- Top of a floating table that keeps floor vibration out of a mask aligner, which must hold 1 µm between mask and wafer. Datum: the top's centre, x to the right, y to the rear.
- Below: four air pistons with 70 mm pads at x ±380, y ±278, carrying about 650 N each. Three levelling feelers touch the underside at (400, ±215) and (-400, 215).
- Above: 140 kg on eight feet with 30 mm pads, at x -328, 34, 85 and 455, y -336.5 and 259.5. The machine's bases cover x -435 to 465, y -372 to 295. Hoses are stuck down behind them, as far as y 363.
- It is lifted by eyes in four bonded M10 inserts, 20 mm across and 30 long.
- The whole machine may weigh 400 kg; everything else comes to about 200 kg.
- Floor space is 1200 x 1100 mm. Cleanroom, 18 to 26 °C.
- 40 a year.

The table needs mass and stiffness together, within a weight limit. I take granite, 1010 x 760 x 60 mm: 0.046 m³ x 2700 kg/m³ = 124 kg, which keeps the machine well below 400 kg. Steel of equal mass would be 20.6 mm thick. Stiffness goes with E·t³, so granite at 50 GPa is about six times stiffer than steel at 200 GPa.

The outline covers the bases, with 8 mm to spare at the front and 40 mm at the right. The rear strip, to y 380, takes the hoses.

The slab is sawn and drilled, and its top is lapped. A 2 mm chamfer round the top keeps the brittle edge from chipping.

Four blind holes for the inserts lie at x ±300, y ±210, even about the centre, so the slab hangs level, and they lie clear of the feet. They are 20.4 mm across, which leaves 0.2 mm all round for adhesive, and 30 mm deep, half the thickness.

CAD program (OpenSCAD, mm):

```openscad
// Granite slab.

$fn = 96;

eps = 0.01;

SLAB = [1010, 760, 60];
SLAB_CHAMFER = 2;
SLAB_INSERT = [20, 30];  // M10, for lifting eyes
SLAB_INSERTS = [for (x = [-300, 300], y = [-210, 210]) [x, y, SLAB.z]];


// A box that stands on z = 0, its top edges broken.
module block(size, edge) {
    hull() {
        translate([-size.x / 2, -size.y / 2, 0])
            cube([size.x, size.y, size.z - edge]);
        translate([-size.x / 2 + edge, -size.y / 2 + edge, 0])
            cube([size.x - 2 * edge, size.y - 2 * edge, size.z]);
    }
}

// A cutter that goes down from each start.
module bore(d, depth, starts) {
    for (start = starts)
        translate(start - [0, 0, depth])
            cylinder(d = d, h = depth + eps);
}


difference() {
    block(SLAB, SLAB_CHAMFER);
    bore(SLAB_INSERT[0] + 0.4, SLAB_INSERT[1], SLAB_INSERTS);
}
```
